- Job: joins an insulating post to the base of an outdoor 35 kV fuse.
- Datum: the top of the base, on the post's axis.
- Base: two steel angles with a 60 mm gap between them; four M10 bolts on a 95 mm square.
- Post: a glass-epoxy rod, 36 mm across, whose lower end sits at 12 mm.
- Rubber housing: starts at 62 mm, 46 mm across. From 62 to 82 mm it has a seat of 39.5 mm bore, which must seal on this part. The rubber is moulded before this part goes on.
- Load: 250 N sideways at 465 mm, plus 81 N the same way at 574 mm.
- Outdoors for years, -40 to +40 °C, no maintenance.
- 6,000 a year.

The rod has to be held against bending, in a part that four bolts pull on to two narrow rails. At 6,000 a year a drop forging in C45 suits this: a 9 mm flange, four 13 mm bosses under the bolt heads, and a central barrel, with 4 to 5 degrees of draft. The barrel and socket are then turned, and the part is galvanised.

The socket is 70 mm deep, but only the crimped 47 mm, from 15 to 62 mm, grip the rod. At their middle the moment is 250 x 426.5 + 81 x 535.5 = 150 N·m, so the rod sees about 6M/(dL²) = 11 MPa, which is little for glass-epoxy.

The barrel is 46.3 mm across, with a 5 mm wall, and is left bare from 15 to 62 mm so that it can be crimped without touching the rubber. Above it a 40.8 mm lip, which the crimp doesn't reach, stretches the 39.5 mm seat by 3.3 %. That presses only lightly, and rubber relaxes over the years, so the lip goes in wet with neutral RTV silicone sealant, which closes the joint and spares the zinc. A small lead-in at the mouth guides the rod.

The part is drawn as it is before crimping, and measured over the zinc. A 36 mm socket would leave the rod no clearance to slide in, so the socket is 36.3 mm. Crimping closes it on to the rod and brings the barrel down to about 46 mm, level with the housing.

CAD program (CadQuery, mm):

```python
"""Foot fitting."""

from math import cos, radians, sin

import cadquery as cq

FOOT_SQUARE = 95
M10_HOLE = 11
TRUNK_D = 46
FLANGE_D, FLANGE_T, LOBE_D, LOBE_T, COLLAR_D, COLLAR_Z = 121, 9, 29, 13, 57, 15
DRAFT = 5
STOCK = 1.2
TURNED_R = 1.5
RUBBER_FROM = 62
ROD_D = 36
ROD_FROM = 12
LEAD_IN = 0.7
LIP_D = 40.5
FOOT_HEIGHT = 82
NECK_R = 5


def rotated(angle, x, y):
    c, s = cos(radians(angle)), sin(radians(angle))
    return (x * c - y * s, x * s + y * c)


def plate_outline():
    flange_r, lobe_r = FLANGE_D / 2, LOBE_D / 2
    lobe_x = FOOT_SQUARE / 2 ** 0.5

    # centre of the neck fillet, and where it meets the flange circle
    neck_y = lobe_r + NECK_R
    neck_x = ((flange_r + NECK_R) ** 2 - neck_y ** 2) ** 0.5
    rim_x = neck_x * flange_r / (flange_r + NECK_R)
    rim_y = neck_y * flange_r / (flange_r + NECK_R)

    outline = cq.Workplane("XY").moveTo(*rotated(-45, rim_x, rim_y))
    for angle in (45, 135, 225, 315):
        outline = (
            outline
            .threePointArc(rotated(angle - 45, flange_r, 0), rotated(angle, rim_x, -rim_y))
            .tangentArcPoint(rotated(angle, neck_x, -lobe_r), relative=False)
            .lineTo(*rotated(angle, lobe_x, -lobe_r))
            .threePointArc(rotated(angle, lobe_x + lobe_r, 0), rotated(angle, lobe_x, lobe_r))
            .lineTo(*rotated(angle, neck_x, lobe_r))
            .tangentArcPoint(rotated(angle, rim_x, rim_y), relative=False)
        )
    return outline.close()


def foot_forging():
    flange = (
        plate_outline()
        .extrude(FLANGE_T, taper=DRAFT)
        .faces(">Z").edges().fillet(2)
    )
    lobes = (
        cq.Workplane("XY")
        .rarray(FOOT_SQUARE, FOOT_SQUARE, 2, 2)
        .circle((LOBE_D - 0.4) / 2)
        .extrude(LOBE_T, taper=DRAFT)
        .faces(">Z").edges().fillet(2)
    )
    collar = (
        cq.Workplane("XY")
        .circle(COLLAR_D / 2)
        .extrude(FOOT_HEIGHT + STOCK, taper=4)
        .faces(">Z").edges().fillet(2)
    )
    collar_foot = cq.selectors.BoxSelector(
        (-COLLAR_D / 2, -COLLAR_D / 2, FLANGE_T - 1),
        (COLLAR_D / 2, COLLAR_D / 2, FLANGE_T + 1),
        boundingbox=True,
    )
    return flange.union(lobes).union(collar).edges(collar_foot).fillet(3)


swell = 0.3  # before crimping, the socket, lip and barrel are so much wider, and the rod slides in

socket, lip, barrel = ((d + swell) / 2 for d in (ROD_D, LIP_D, TRUNK_D))

turned = (
    cq.Workplane("XZ")
    .moveTo(COLLAR_D, COLLAR_Z)
    .lineTo(barrel + TURNED_R, COLLAR_Z)
    .tangentArcPoint((barrel, COLLAR_Z + TURNED_R), relative=False)
    .lineTo(barrel, RUBBER_FROM)
    .lineTo(lip, RUBBER_FROM)
    .lineTo(lip, FOOT_HEIGHT - TURNED_R)
    .tangentArcPoint((lip - TURNED_R, FOOT_HEIGHT), relative=False)
    .lineTo(socket + LEAD_IN, FOOT_HEIGHT)
    .lineTo(socket, FOOT_HEIGHT - LEAD_IN)
    .lineTo(socket, ROD_FROM)
    .lineTo(0, ROD_FROM)
    .lineTo(0, 2 * FOOT_HEIGHT)
    .lineTo(COLLAR_D, 2 * FOOT_HEIGHT)
    .close()
    .revolve(360, (0, 0, 0), (0, 1, 0))
)

holes = (
    cq.Workplane("XY")
    .rarray(FOOT_SQUARE, FOOT_SQUARE, 2, 2)
    .circle(M10_HOLE / 2)
    .extrude(FOOT_HEIGHT)
)

result = foot_forging().cut(turned).cut(holes)
```
